This piece closes the back of a pool robot's flooded suction hull and guards the tops of the rear wheels. Measure from the floor under the rear axle's middle: +y back, +x left, z up.

- Wheels: radius 80, axis y 0, z 80, from x ±150 to ±207; axle bosses 18 across.
- Chassis: rim z 86; towers at (±80, 61.5), tops z 96, with 4.2 mm screws from below.
- Front shell: joint through y -122, z 216 and y -134, z 45.
- Lid plane: z 208.3 at y -183, rising 7° rearward.
- Main handle: seat z 190 behind y -82. Screws at (±71, -72) end in this piece; those at (±48, -61) pass through into posts with tops at z 187. The grip is centred on y 7.5; all four screws hold the handle against a 180 N lift there.
- Pump duct: 76 across, axis y -84, top z 210. Its guard, 104 wide and screwed at (±45, -98), must lift out upward.
- Console: x ±49, y -16 to 38, top z 170, back leaning 25°.
- A 5 mm cable leaves upward at (110, 20).

Sunlight, chlorine. 20,000 yearly.

Two fenders, a handle seat and three openings in one skin call for a moulding. ASA stands the sun, and two side slides form the fenders.

The wall is 3 mm. The joint to the shell is 0.3 mm, to limit leaks into the suction hull. Each fender is an arch of 87 mm outer radius, with its inside 3 mm above the nominal tyre.

The handle's seat is a level step at z 190. Two bosses 9 mm across hang below it for the screws that end here. The grip lies well behind the screws, so a lift tips the handle about its front edge at y -82, with 180 × 89.5 = 16,110 N mm. The screws' levers are 10 and 21 mm. If their pull grows with the lever, each boss carries about 16,110 × 10 / (2 × (10² + 21²)) = 149 N, and each of the other two screws 313 N. Over 16 mm of thread, 149 N is a shear of 0.7 MPa, which ASA bears easily. The handle's front edge meanwhile presses down on the seat with 2 × (149 + 313) − 180 = 744 N. Whether the 3 mm seat bears this without cracking, and how far it bends, is still to be tried on a first moulding. The other two screws pass through 4.6 mm holes to the structure beneath.

The duct's notch has a radius of 39 mm. Ahead of the step it widens to x ±56, which is 11 mm from each guard screw's axis. A driver fits there, and the guard lifts straight out with the cover in place.

The console's window leaves 0.5 mm all round. The lower edge arches over the axle bosses. The cable leaves by an 8 mm hole for a grommet, in a hollow of the left shoulder.

The model, in CadQuery:

```python
"""Rear cover."""

import math
import cadquery as cq

WALL = 3.0  # covers and chassis
DRAFT = 1.0
PIN_DRAFT = 0.6  # bosses, ribs and core pins
PILOT = 3.3
CLEAR = 4.6
BOSS = 9.0
LONG_SCREW = 22
REAR_R = 80
SKIN = [(34, 0.00, -448, 81, 132, 147, 108, 68, 42, 42),
        (86, 0.00, -436, 77, 130, 145, 108, 70, 42, 42),
        (120, 0.02, -398, 66, 126, 140, 110, 78, 46, 46),
        (146, 0.06, -382, 53, 119, 131, 112, 90, 56, 56),
        (164, 0.09, -370, 33, 114, 122, 112, 97, 68, 66),
        (173, 0.10, -364, -16, 112, 118, 110, 99, 86, 76),
        (192, 0.12, -352, -25, 107, 110, 106, 101, 98, 90),
        (224, 0.12, -332, -33, 99, 99, 98, 98, 98, 98)]
SKIN_Y = -120
WAIST = (-340, -278)  # the skin narrows here for the front wheels
SEAM_TOP, SEAM_FOOT = (-122, 216), (-134, 45)  # y and z of the seam between front shell and rear cover
COVER_FOOT = 80.5
STEP_Y, STEP_Z = -82, 190  # the step in the rear cover that the rear handle stands on
FENDER_R, FENDER_ARC, FENDER_X, FENDER_END, FENDER_ROOT_Z = 87, 31, 146, 198, 128
SHOULDER_X, SHOULDER_Y, SHOULDER_Z, SHOULDER_LEAN = 94, -42, 144, 20  # the hollow in each side of the rear cover
TETHER_EXIT, GROMMET_D = (110, 20), 8
COVER_SCREWS, COVER_SEAT = [(s * 80, 61.5) for s in (1, -1)], 96
POSTS = [(s * 48, -61) for s in (1, -1)]
HANDLE_SCREWS = [(s * 71, -72) for s in (1, -1)]
LID_Y, LID_Z, LID_TILT = -183, 208.3, 7
PUMP_Y = -84
DUCT_TOP = 210
DUCT_D = 71
DUCT_POSTS = [(s * 45, -98) for s in (1, -1)]
GUARD_ROOM, GUARD_ROOM_R = 11, 6  # the rear cover keeps so far from the axis of each guard screw; the radius of that corner
BOX_REAR = 37.5
BOX_WALL = 4
BOX_ROOF = 121
CONSOLE_Y = 28.5
CONSOLE_Z = 141
CONSOLE_LEAN = 25
CONSOLE_W = 49
CONSOLE_FRONT = -16
CONSOLE_TOP = 170
UP = (0, 0, 1)
DOWN = (0, 0, -1)
LEFT = (1, 0, 0)
FAR = 600
LID = cq.Plane((0, LID_Y, LID_Z), LEFT, (0, -math.sin(math.radians(LID_TILT)), math.cos(math.radians(LID_TILT))))


def slope(degrees):
    return math.tan(math.radians(degrees))


def polar(r, degrees):
    return r * math.cos(math.radians(degrees)), r * math.sin(math.radians(degrees))


def outline(corners, inset=0.0, plane="XY", offset=0.0):
    """A closed wire from corners (u, v, radius), given anticlockwise and moved in by inset."""
    points, spans = [cq.Vector(*c[:2]) for c in corners], []
    for k, b in enumerate(points):
        before, after = (b - points[k - 1]).normalized(), (points[(k + 1) % len(points)] - b).normalized()
        turn = math.atan2(before.cross(after).z, before.dot(after))
        b = b + cq.Vector(-before.y - after.y, before.x + after.x) * (inset / (1 + before.dot(after)))
        radius = max(corners[k][2] - math.copysign(1, turn) * inset, 0.4) if any(corners[k][2:]) else 0
        run = radius * abs(math.tan(turn / 2))
        spans.append((b - before * run, b + after * run, run))
    last = spans[0][1]
    wire = cq.Workplane(plane).workplane(offset=offset).moveTo(last.x, last.y)
    for start, end, run in spans[1:] + spans[:1]:
        if (start - last).Length > 1e-5:
            wire = wire.lineTo(start.x, start.y)
        if run:
            wire = wire.tangentArcPoint((end.x, end.y), relative=False)
        last = end
    return wire.close()


def rectangle(u0, u1, v0, v1, radius=0):
    return [(u0, v0, radius), (u1, v0, radius), (u1, v1, radius), (u0, v1, radius)]


def pad(corners, start, end, draft=0.0, inset=0.0, plane="XY"):
    """The outline extruded from start to end along the plane's normal, narrowing by its draft."""
    if not draft:
        return outline(corners, inset, plane, start).extrude(end - start)
    ends = (start, inset), (end, inset + abs(end - start) * slope(draft))
    return cq.Workplane(obj=cq.Solid.makeLoft([outline(corners, i, plane, h).val() for h, i in ends], True))


def across(corners, x0=-FAR, x1=FAR, draft=0.0, inset=0.0):
    """A side profile (y, z), extruded along x."""
    return pad(corners, x0, x1, draft, inset, "YZ")


def peg(point, d, length, way=UP, draft=PIN_DRAFT):
    """A round boss or core pin: d across at the point, narrowing along its way."""
    point, way = cq.Vector(*point), cq.Vector(*way)
    if not draft:
        return cq.Workplane(obj=cq.Solid.makeCylinder(d / 2, length, point, way))
    return cq.Workplane(obj=cq.Solid.makeCone(d / 2, d / 2 - length * slope(draft), length, point, way))


def pilot(point, length, way=UP, d=PILOT):
    """The cored hole for a tapping screw: its nominal size lies 6 below the mouth."""
    return peg(point, d + 0.12, length, way)


def long_boss(x, y, z):
    """A boss that stands at that height and runs up into a wall, cored all the way."""
    return peg((x, y, z), BOSS - 1, 60, UP, -PIN_DRAFT).cut(pilot((x, y, z), 61))


def over_lid(lift=0.0):
    """All that lies above the sloping plane on which the lid rests."""
    return pad(rectangle(-FAR, FAR, -FAR, FAR), lift, 200, plane=LID)


def skin_section(row, count=40):
    """Points at even steps from the tail round the left side to the nose."""
    z, rise, nose, tail, w_nose, w, nose_w, nose_l, tail_w, tail_l = row
    quarter = [k * math.pi / 80 for k in range(41)]
    plan = [(0, tail), *((w - tail_w * (1 - math.sin(t)), tail - tail_l * (1 - math.cos(t))) for t in quarter)]
    plan += [(w, tail - tail_l + (nose + nose_l - tail + tail_l) * k / 60) for k in range(1, 60)]
    plan += [*((w - nose_w * (1 - math.cos(t)), nose + nose_l * (1 - math.sin(t))) for t in quarter), (0, nose)]
    waist = [min(max((WAIST[1] - y) / (WAIST[1] - WAIST[0]), 0), 1) for _, y in plan]
    fine = [cq.Vector(x * (1 - (1 - w_nose / w) * t * t * (3 - 2 * t)), y, z + rise * (y - SKIN_Y)) for (x, y), t in zip(plan, waist)]
    run = [0.0]
    for a, b in zip(fine, fine[1:]):
        run.append(run[-1] + (b - a).Length)
    points = [fine[0]]
    for k in range(1, count):
        s = run[-1] * k / count
        i = max(j for j, r in enumerate(run) if r <= s)
        points.append(fine[i] + (fine[i + 1] - fine[i]) * ((s - run[i]) / (run[i + 1] - run[i])))
    return points + [fine[-1]]


def skin(wall=0.0):
    """The smooth body that shell and rear cover are cut from; with wall, the room inside it."""
    between = [tuple(u + (v - u) * t for u, v in zip(a, b)) for a, b in zip(SKIN, SKIN[1:]) for t in (0.25, 0.75)]
    rows = [SKIN[0], *between, SKIN[-1]]
    rings = [half + [cq.Vector(-p.x, p.y, p.z) for p in half[-2:0:-1]] for half in map(skin_section, rows)]
    sections = []
    for j, ring in enumerate(rings):
        points = []
        for k, p in enumerate(ring):
            along = ring[(k + 1) % len(ring)] - ring[k - 1]
            inward = along.cross(rings[min(j + 1, len(rings) - 1)][k] - rings[max(j - 1, 0)][k]).normalized()
            level = along.cross(cq.Vector(0, -rows[j][1], 1)).normalized()  # the first and last sections stay flat
            points.append(p + (inward * wall if 0 < j < len(rings) - 1 else level * (wall / level.dot(inward))))
        spline = cq.Edge.makeSpline(points, periodic=True, parameters=list(range(len(points) + 1)))
        sections.append(cq.Wire.assembleEdges([spline]))
    return cq.Workplane(obj=cq.Solid.makeLoft(sections))


def behind_seam(shift=0.0):
    lean = (SEAM_TOP[0] - SEAM_FOOT[0]) / (SEAM_TOP[1] - SEAM_FOOT[1])
    y = lambda z: SEAM_FOOT[0] + shift + lean * (z - SEAM_FOOT[1])
    return across([(y(-50), -50), (FAR, -50), (FAR, 350), (y(350), 350)])


def console(grow=0.0):
    """The wedge on the box lid that carries button, relief valve and socket."""
    y = lambda z: CONSOLE_Y - (z - CONSOLE_Z) * slope(CONSOLE_LEAN)
    foot = BOX_ROOF - BOX_WALL - 1
    side = across([(-60, 60), (y(60), 60), (y(CONSOLE_TOP), CONSOLE_TOP), (-60, CONSOLE_TOP)], inset=-grow)
    return pad(rectangle(-CONSOLE_W, CONSOLE_W, CONSOLE_FRONT, BOX_REAR + 0.4, 6), foot, 200, DRAFT, -grow).intersect(side)


def shoulder(wall=0.0):
    """The hollow in the rear cover's left side, above the fender's root."""
    hollow = pad(rectangle(SHOULDER_X, 260, SHOULDER_Y, 200, 26), SHOULDER_Z - wall, STEP_Z + 1, -SHOULDER_LEAN, -0.7 * wall)
    return hollow.faces("<Z").edges().fillet(11 + wall)


def cover_body(wall=0.0):
    """The rear cover as a solid."""
    half = FENDER_R * math.sin(math.radians(FENDER_ARC))
    hollow = shoulder(wall)
    return (
        skin(wall)
        .union(pad(rectangle(-FENDER_X, FENDER_X, -half - 3, half - 12, 6), 60, FENDER_ROOT_Z - wall, PIN_DRAFT, wall - 0.5))  # roots of the fenders
        .cut(over_lid(-wall))
        .cut(across([(STEP_Y, STEP_Z), (100, STEP_Z), (100, 260), (STEP_Y - 2.5, 260)], inset=-wall))
        .cut(pad(rectangle(-CONSOLE_W - 3, CONSOLE_W + 3, 14, 140, 18), BOX_ROOF + 5 - wall, 220, -3, -wall))  # recess for the console
        .cut(hollow)
        .cut(hollow.mirror("YZ"))
    )


def under_cover():
    """What lies below the rear cover's lower edge, which arches over the rear axle."""
    return across([(-FAR, -50), (FAR, -50), (FAR, COVER_FOOT), (9.4, COVER_FOOT), (9.1, REAR_R + 9.2, 8.5), (-9.3, REAR_R + 9.2, 8.5), (-10, COVER_FOOT), (-FAR, COVER_FOOT)])


def duct_notch():
    """Room for the duct. Ahead of the step it widens, so that a driver reaches the guard's screws and the guard lifts straight out.."""
    r, front, top = DUCT_D / 2 + 3.5, -140, 240
    x, y = (v + GUARD_ROOM for v in DUCT_POSTS[0])
    return [pad([(-r, front), (r, front), (r, PUMP_Y + r, r), (-r, PUMP_Y + r, r)], STEP_Z - WALL - 1, top, -DRAFT),
            pad([(-x, front), (x, front), (x, y, GUARD_ROOM_R), (-x, y, GUARD_ROOM_R)], DUCT_TOP, top, -DRAFT)]


def fender():
    """The left fender as a solid: an arched roof over the wheel."""
    start, end = FENDER_X - 5, FENDER_END
    y, z = polar(FENDER_R, 90 - FENDER_ARC)
    side = [(-y - 1, FENDER_ROOT_Z - 2), (y - 14, FENDER_ROOT_Z - 2), (y - 1, REAR_R + z - 12), (y - 2, 190), (-y + 1, 190)]
    return across(side, start, end, PIN_DRAFT).intersect(peg((start - 1, 0, REAR_R), 2 * FENDER_R, end - start + 2, LEFT))


roof = (
    fender()
    .cut(peg((FENDER_X - 0.6, 0, REAR_R), 2 * (FENDER_R - 4), 60, LEFT, -PIN_DRAFT))
    .cut(pad([(0, 100), (FENDER_X - 4.4, 100), (FENDER_X - 3, 200), (0, 200)], -60, 60, plane="XZ"))
)
bosses = [long_boss(x, y, COVER_SEAT) for x, y in COVER_SCREWS] + [peg((x, y, STEP_Z - 1), BOSS, LONG_SCREW - 1, DOWN) for x, y in HANDLE_SCREWS]
room = cover_body(WALL)
for boss in bosses:
    room = room.cut(boss)

cover = (
    cover_body()
    .union(roof)
    .union(roof.mirror("YZ"))
    .cut(room)
    .intersect(behind_seam(0.3))
    .cut(under_cover())
    .cut(console(0.5))
)
for notch in duct_notch():
    cover = cover.cut(notch)
for x, y in HANDLE_SCREWS:
    cover = cover.cut(pilot((x, y, STEP_Z), LONG_SCREW - 2, DOWN))
for x, y in POSTS:
    cover = cover.cut(peg((x, y, STEP_Z + 1), CLEAR, WALL + 2, DOWN))
cover = cover.cut(peg((*TETHER_EXIT, SHOULDER_Z + 1), GROMMET_D, WALL + 2, DOWN, 0))

result = cover
```
